Three air outlets in the tail of a passenger drone each need a ring to finish the hole and guide the air out. The hull there is a curved 1.6 mm shell with 66 mm holes at 127 mm pitch.

Take the hull's outer face on the hole's axis as zero. Behind each outer hole a duct ends in a socket of 66.6 mm bore, from 5.6 to 10.1 mm inside; the ring has to enter it. At the socket's bottom the duct narrows to 58.5 mm, and the fan upstream has a 57 mm bore, so don't choke it. The middle hole has no duct but takes the same ring. Because the hull curves, the ring's rim must sit 2.4 mm off the hull on the axis, on a bed of elastic adhesive. There's no load beyond air and handling. We need 18 a year.

A round part at 18 a year suits turning from thick-walled tube, with no tooling. 6061-T6 takes paint and keeps a crisp visible edge.

The spigot is 65.8 mm across, 0.1 mm clear all round in the hull's hole, so the hole centres the ring. It is 12 mm long. With the rim 2.4 mm off the hull, it ends 9.6 mm inside: 4 mm into the duct's socket and 0.5 mm short of its bottom. The 60 mm bore is wider than the fan's 57 mm and still leaves a 2.9 mm spigot wall.

The flange is 82 mm across and 3 mm thick. It covers the hole's edge by 8 mm all round, which is the land for the adhesive, and leaves 45 mm between neighbouring rings. A 1 mm chamfer breaks both front edges, and 0.5 mm on the spigot's end leads it into hole and socket.

The model, in build123d:

```python
"""Port ring. z = 0 is the flange's back, 2.4 mm outside the hull's outer face on the axis; z points out of the hull."""

from functools import cache
from build123d import *

PORT_D = 82
PORT_BORE = 60
PORT_SPIGOT = 65.8
PORT_FLANGE = 3
PORT_DEEP = 12
UP = (Align.CENTER, Align.CENTER, Align.MIN)
DOWN = (Align.CENTER, Align.CENTER, Align.MAX)


@cache
def make_port_ring():
    with BuildPart() as ring:
        Cylinder(PORT_D / 2, PORT_FLANGE, align=UP)
        Cylinder(PORT_SPIGOT / 2, PORT_DEEP, align=DOWN)
        Hole(PORT_BORE / 2)
        chamfer(ring.edges().group_by(Axis.Z)[-1], 1)
        chamfer(ring.edges().group_by(Axis.Z)[0].sort_by(SortBy.RADIUS)[-1], 0.5)
    return ring.part


result = make_port_ring()
```
